A robotic mower's keypad lies in a well in its hood. This lid keeps rain and clippings off the keys and is opened by hand, often carelessly.

Datum: drive axle on the centreline; y rearward, z up.
- Hood: arc of radius 144 about the axle, then a hollow blend to a deck falling 9° rearward.
- Well to cover: x ±53, y 31 to 102, open at its rear.
- Hinge axis: y −37.9, z 141.6, on 4 mm pins. Gaps for the lid's hinge at x 37 to 61 on each side, their floors 4.2 below the axis. The lugs beside them stand 5.8 above the hood, with their top rear edge at y −32.4.
- Stop-button bay to leave open: x ±31.5, back to y 22.5, with a round end.
- Charge strips, 0.8 high: inner edges at x ±68.8, curving inward behind y 110 to end at x ±33, y 133.
- Handle begins at y 151.
- Catch: 6 × 3 magnet at y 140, its top 3.5 below the deck, in a 10 mm recess. The lid carries a matching magnet.
- Opens at least 100°.
- Outdoors; 3,000 a year.

The lid has to follow a curved hood, survive being dropped shut and leave the stop button free. I mould it in a UV-stabilised polycarbonate, which is tough at a plain 3 mm wall and stays so outdoors. Its underside runs 1 mm above the hood, and its edges stop about 1 mm short of the strips.

The front is cut out round the button's bay. Two knuckles, x 38 to 60 on each side, carry the hinge. Pockets from below keep them from being solid lumps and leave three 3 mm lands on each pin. The 4.2 mm pin holes lie across the mould's pull, so they are drilled in line afterwards instead of needing slides.

The lid's front edge lies at y −29.6. A millimetre further forward it would swing past the cover's lugs with 0.08 mm to spare, less than the 0.1 mm of play on the pins; here it has 1.1 mm. And polycarbonate cracks from notches, so the inside corners at the roots of the knuckles and of the magnet's post have a radius of 0.8 mm. The radii beside the knuckles still pass the lugs by 0.3 mm when the lid sits hard to one side.

At the rear the outline narrows with the strips to a tab ending at y 146, 5 mm short of the handle. At y 145 it would leave 0.6 mm behind the magnet's post, where the root's radius takes 0.9 mm. Eight small ribs on the tab give the finger a grip. Under it a 9 mm post holds the magnet in a 6.1 mm pocket and reaches down 3.5 mm, so the two magnets meet. The lid's swing carries the post's tip 1 mm rearward before it is out of the recess. In the brief's 10 mm recess it has 0.5 mm of room, and jams. I therefore ask the cover's designer to let the recess reach 1 mm further back, to y 146; the tip then comes out with 0.5 mm to spare.

The model, in CadQuery:

```python
"""Lid, drawn shut. The origin is on the ground under the drive axle, so z is 126 more than in the brief."""

from math import atan2, cos, radians, sin, tan

import cadquery as cq

DRAFT = 1
ROOT_R = 0.8  # at the roots of knuckles and post, as polycarbonate cracks from notches
TYRE_R = 126
AXLE_Z = TYRE_R
HOOD_R = 144
HOOD_ANGLES = (-21, 53)  # from upright, rearward positive
HOOD_FLAT = 1  # between the arc and the blend into the tail
HOOD_BLEND = 24
TAIL_SLOPE = 9
LID_HALF = 68
LID_HALF_PLAN = [(LID_HALF, -30, 0), (LID_HALF, 123, 16), (30, 133, 6), (22, 146, 5)]
LID_LIFT = (1, 4)  # its underside and top, over the hood
HINGE_R, HINGE_ANGLE = 146.6, -15
KNUCKLE_X = (38, 60)
HINGE_PIN = 4
LATCH_Y = 140
STOP_Y = -9
STOP_BAY = 31


def outline(workplane, corners, inset=0):
    """A closed wire through counterclockwise corners (u, v, radius), moved inward by inset."""
    corners = [(*c, 0)[:3] for c in corners]
    points = [cq.Vector(c[0], c[1]) for c in corners]
    for k, point in enumerate(points):
        come = (point - points[k - 1]).normalized()
        go = (points[(k + 1) % len(points)] - point).normalized()
        half = atan2(come.cross(go).z, come.dot(go)) / 2
        corner = point + cq.Vector(-come.y, come.x) * inset - come * (inset * tan(half))
        radius = corners[k][2] and corners[k][2] - inset * (1 if half > 0 else -1)
        reach = radius * tan(abs(half))
        start, end = corner - come * reach, corner + go * reach
        workplane = workplane.lineTo(start.x, start.y) if k else workplane.moveTo(start.x, start.y)
        if radius:
            middle = corner + (go - come).normalized() * (radius * (1 / cos(half) - 1))
            workplane = workplane.threePointArc((middle.x, middle.y), (end.x, end.y))
    return workplane.close()


def both(half):
    """The corners of one side and their mirror images."""
    return [*half, *((-c[0], *c[1:]) for c in reversed(half))]


def on_hood(angle, radius=HOOD_R):
    """(y, z) on the hood's arc about the axle."""
    return radius * sin(radians(angle)), AXLE_Z + radius * cos(radians(angle))


def along(point, slope, length):
    return point[0] + length * cos(radians(slope)), point[1] - length * sin(radians(slope))


HOOD_HALF_TURN = (HOOD_ANGLES[1] - HOOD_ANGLES[0]) / 2
HOOD_FOOT = along(
    on_hood(HOOD_ANGLES[1]),
    HOOD_ANGLES[1],
    HOOD_FLAT + HOOD_BLEND * tan(radians((HOOD_ANGLES[1] - TAIL_SLOPE) / 2)),
)
BROW = along(on_hood(HOOD_ANGLES[0]), HOOD_ANGLES[0], -4)
HOOD = [
    (200, 140),
    along(HOOD_FOOT, TAIL_SLOPE, 80),
    (*HOOD_FOOT, HOOD_BLEND),
    (*on_hood(HOOD_ANGLES[0] + HOOD_HALF_TURN, HOOD_R / cos(radians(HOOD_HALF_TURN))), HOOD_R),
    (*BROW, 6),
    (-85.5, 140),
]
HINGE = on_hood(HINGE_ANGLE, HINGE_R)


def tail_deck(y):
    return HOOD_FOOT[1] - (y - HOOD_FOOT[0]) * tan(radians(TAIL_SLOPE))


def hood(lift=0):
    """All that lies under the hood's top line, raised by lift."""
    return outline(cq.Workplane("YZ", origin=(-150, 0, 0)), HOOD, -lift).extrude(300)


def make_lid():
    knuckle_width = KNUCKLE_X[1] - KNUCKLE_X[0]

    # arms that carry the knuckles
    arms = (
        cq.Workplane("XY", origin=(0, 0, 250))
        .moveTo(KNUCKLE_X[0], HINGE[0])
        .rect(knuckle_width, -25 - HINGE[0], centered=False)
        .extrude(40)
        .mirror("YZ", union=True)
    )
    lid = (
        outline(cq.Workplane("XY", origin=(0, 0, 190)), both(LID_HALF_PLAN), -0.3)
        .extrude(90, taper=0.5)
        .union(arms)
        .intersect(hood(LID_LIFT[1]))
        .cut(hood(LID_LIFT[0]))
    )
    # the upright edges where the arms meet the front of the lid
    lid = (
        lid.edges()
        .filter(lambda e: -31 < e.Center().y < -29 and min(abs(abs(e.Center().x) - x) for x in KNUCKLE_X) < 0.1)
        .fillet(ROOT_R)
    )

    half = STOP_BAY + 1
    stop_bay = [(-half, -90), (half, -90), (half, STOP_Y + half, half - 0.5), (-half, STOP_Y + half, half - 0.5)]
    lid = lid.cut(
        outline(cq.Workplane("XY"), stop_bay).extrude(30, taper=DRAFT).mirror("XY").translate((0, 0, 280))
    )

    knuckle = [
        (HINGE[0] - 3.6, HINGE[1] - 3.6, 3.5),
        (HINGE[0] + 3.6, HINGE[1] - 3.6, 2.8),
        (HINGE[0] + 4.2, HINGE[1] - 0.8, ROOT_R),
        (-31, HINGE[1] + 0.3),
        (-31, HINGE[1] + 2.9),
        (HINGE[0] - 3.6, HINGE[1] + 3.6, 3.4),
    ]
    lid = lid.union(
        outline(cq.Workplane("YZ", origin=(KNUCKLE_X[0], 0, 0)), knuckle)
        .extrude(knuckle_width)
        .mirror("YZ", union=True)
    )
    pocket_x = (KNUCKLE_X[0] + 6.25, KNUCKLE_X[1] - 6.25)
    lid = lid.cut(
        cq.Workplane("XY", origin=(0, HINGE[0], HINGE[1] - 4))
        .pushPoints([(side * x, 0) for side in (-1, 1) for x in pocket_x])
        .rect(6.5, 4)
        .extrude(5.2, taper=DRAFT)
    )

    # grip
    grip_z = tail_deck(143) + 2.5
    lid = lid.union(
        cq.Workplane("XY", origin=(0, 138.5, grip_z))
        .rarray(4, 1, 8, 1)
        .rect(1.8, 9)
        .extrude(tail_deck(134) + 4.8 - grip_z, taper=3)
    )

    # holds the catch magnet
    latch_z = tail_deck(LATCH_Y)
    lid = lid.union(
        cq.Workplane(
            obj=cq.Solid.makeCone(4.5, 4.5 + 6 * tan(radians(DRAFT)), 6, cq.Vector(0, LATCH_Y, latch_z - 3.5))
        )
    )
    lid = lid.edges(
        cq.selectors.BoxSelector((-5, LATCH_Y - 5, latch_z), (5, LATCH_Y + 5, latch_z + 2))
    ).fillet(ROOT_R)
    lid = lid.cut(cq.Workplane("XY", origin=(0, LATCH_Y, latch_z - 4)).circle(6.1 / 2).extrude(3.5))

    # hinge pin
    return lid.cut(
        cq.Workplane("YZ", origin=(-LID_HALF, *HINGE)).circle((HINGE_PIN + 0.2) / 2).extrude(2 * LID_HALF)
    )


result = make_lid()
```
